Two of these steer a vehicle's thruster pod, one for each axis, so 24 a year. Each links a ram to an arm on the pod and swings in all directions as the pod tilts.

A bought stainless ball end goes on each end of the rod. Its M8 shank reaches 42 mm from the ball's centre, its eye has a 14 mm radius, and a 4 mm locknut belongs on the shank. The balls' centres must be 126.6 mm apart, with some adjustment for setting the pod straight.

The ram pushes and pulls with up to 2.4 kN, and the rod leans up to 18° to it. The rod lives in sea water and gets no care between overhauls.

Length comes first. A rod of 76 mm leaves 25.3 mm from its end to each ball's centre: room for the eye and the locknut, and 16.7 mm of the shank in the thread, about twice its diameter. The M8 threads are 20 mm deep, so each ball end can still go 3 mm further in for adjustment.

Strength is easy. Round the thread, a 14 mm bar keeps 3 mm of wall and 104 mm² of metal, which 2.4/cos 18° = 2.5 kN loads to 24 MPa. Buckling isn't near: even a bar as thin as the M8 thread's 6.5 mm core would hold more than 5 kN over this length.

I turn it from 316 bar, stainless like the ball ends, so neither eats the other in sea water, and it needs no coating. Both ends are alike and it fits either way round, on either axis.

CAD program (OpenSCAD, mm):

```openscad
// Pushrod.

$fn = 96;
eps = 1;

pushrod_long = 76;
pushrod_r = 7;
chamfer = 0.5;

// M8 thread, 20 deep, in each end
size = 8;
pitch = 1.25;
core = 6.75;
thread = 20;
depth = thread + 3 * pitch;

module rod() {
    rotate_extrude()
        polygon([
            [0, -pushrod_long / 2],
            [pushrod_r - chamfer, -pushrod_long / 2],
            [pushrod_r, -pushrod_long / 2 + chamfer],
            [pushrod_r, pushrod_long / 2 - chamfer],
            [pushrod_r - chamfer, pushrod_long / 2],
            [0, pushrod_long / 2]
        ]);
}

// A tapped hole along -Z, with its mouth at the origin.
module tapped() {
    r = core / 2;
    rotate_extrude()
        polygon([
            [0, eps],
            [size / 2, eps],
            [size / 2, -thread],
            [r, -thread],
            [r, -depth],
            [0, -depth - 0.6 * r]
        ]);
}

difference() {
    rod();
    for (flip = [0, 180])
        rotate([flip, 0, 0])
            translate([0, 0, pushrod_long / 2])
                tapped();
}
```
